Two supply wires leave a motor housing low down on a motorcycle, where spray reaches them. Seal them and hold them.
- Wires: 2.5 mm over the insulation, side by side, straight through the wall.
- Opening: a notch in the plastic housing, 7 mm long in the wires' direction. It is 7.5 mm wide at the outside and widens by 5 degrees a side towards the inside.
- Depth of the notch: 4.5 mm, up to the level where a sealing cord and the motor can close it. The part is laid in from that open side.
- A tug on the wires from outside must not pull the part out.
- Rain, wash water, ozone and sun, -20 to +60 °C; no gear grease at this point.
- 15,000 a year.

The notch is wider inside than outside, so a matching wedge does the holding: a pull on the wires draws it tighter. The part needs no flange or clip.

It is made slightly oversize to seal. The outer end is 7.7 mm wide for a 7.5 mm notch, the sides open by the same 5 degrees to 8.9 mm inside, and the height is 4.6 mm for 4.5. The two holes are 2.2 mm for wires of 2.5, which is 12 per cent tight. They are 3.2 mm apart, which leaves 1 mm of rubber between them and 1.15 mm outside each at the narrow end.

The outside can't be 12 per cent over as well. Rubber keeps its volume when it is squeezed, and an outer end of 8.4 by 5.04 mm would have 34.7 mm² of it where the notch, less the wires, has room for 23.9. Over the whole length it would be about 40 per cent too full, so nearly 3 mm would have to squeeze out at the ends or push up the sealing cord. At 7.7 by 4.6 mm, with the wires in, there is still about 15 per cent more rubber than room. That is enough to seal, and only about 1 mm has to squeeze out, shared by the two ends.

The full 7 mm of length grips the wires, which seals better than a thin lip if they are bent outside.

EPDM stands ozone, sun and water better than nitrile rubber. It swells in mineral grease, which is acceptable only because none comes here. The wedge is moulded with its wide face on the parting, so it lifts straight out.

The model, in build123d:

```python
"""Grommet, drawn in its place in the motor: z runs along the motor's axis toward the notch's open side, and the wires leave toward -y."""

import math
from build123d import *

MOTOR_FACE = 46.4
GASKET_SET = 0.6
GASKET_FLOOR = MOTOR_FACE - GASKET_SET
GROMMET_AT, GROMMET_W, GROMMET_T, GROMMET_Y, GROMMET_WEDGE = 5.5, 7.5, 4.5, (-22.5, -15.5), 5  # the notch that holds it
GROW_W, GROW_T = 0.2, 0.1  # the outside is this much over the notch's width and depth; the wires' squeeze fills the rest
SQUEEZE = 0.12  # the holes are this much under the wires' size
WIRE_D = 2.5
WIRE_PITCH = 3.2


def slope(angle):
    return math.tan(math.radians(angle))


def across(y):
    """The plane across the wires at y; its normal points to -y, out of the housing."""
    return Plane.XZ.offset(-y)


def belt(*circles):
    """The face inside a belt laid anticlockwise round circles (x, y, radius); a negative radius is a hollow, none a corner."""
    circles = [(Vector(c[0], c[1]), c[2] if len(c) > 2 else 0) for c in circles]
    runs = []
    for (a, ra), (b, rb) in zip(circles, circles[1:] + circles[:1]):
        way = (b - a).normalized()
        normal = way.rotate(Axis.Z, -math.degrees(math.acos((ra - rb) / (b - a).length)))
        runs.append((a + normal * ra, b + normal * rb))
    edges = []
    for (start, end), (onward, _), (_, radius) in zip(runs, runs[1:] + runs[:1], circles[1:] + circles[:1]):
        edges.append(Edge.make_line(start, end))
        if radius:
            edges.append(Edge.make_tangent_arc(end, (end - start).normalized(), onward))
    return Face(Wire(edges))


def grommet_plan(grow, outer, inner):
    """A wedge that is wider inside, so that a pull on the wires tightens it."""
    half = lambda y: (GROMMET_W + grow) / 2 + (y - GROMMET_Y[0]) * slope(GROMMET_WEDGE)
    return belt((GROMMET_AT - half(outer), outer), (GROMMET_AT + half(outer), outer), (GROMMET_AT + half(inner), inner), (GROMMET_AT - half(inner), inner))


WIRE_X = (GROMMET_AT - WIRE_PITCH / 2, GROMMET_AT + WIRE_PITCH / 2)
WIRE_Z = GASKET_FLOOR - GROMMET_T / 2

with BuildPart() as grommet:
    with BuildSketch(Plane.XY.offset(WIRE_Z)):
        add(grommet_plan(GROW_W, *GROMMET_Y))
    extrude(amount=(GROMMET_T + GROW_T) / 2, both=True)
    with BuildSketch(across(GROMMET_Y[0])):
        with Locations(*[(x, WIRE_Z) for x in WIRE_X]):
            Circle(WIRE_D * (1 - SQUEEZE) / 2)
    extrude(amount=GROMMET_Y[0] - GROMMET_Y[1], mode=Mode.SUBTRACT)

result = grommet.part
```
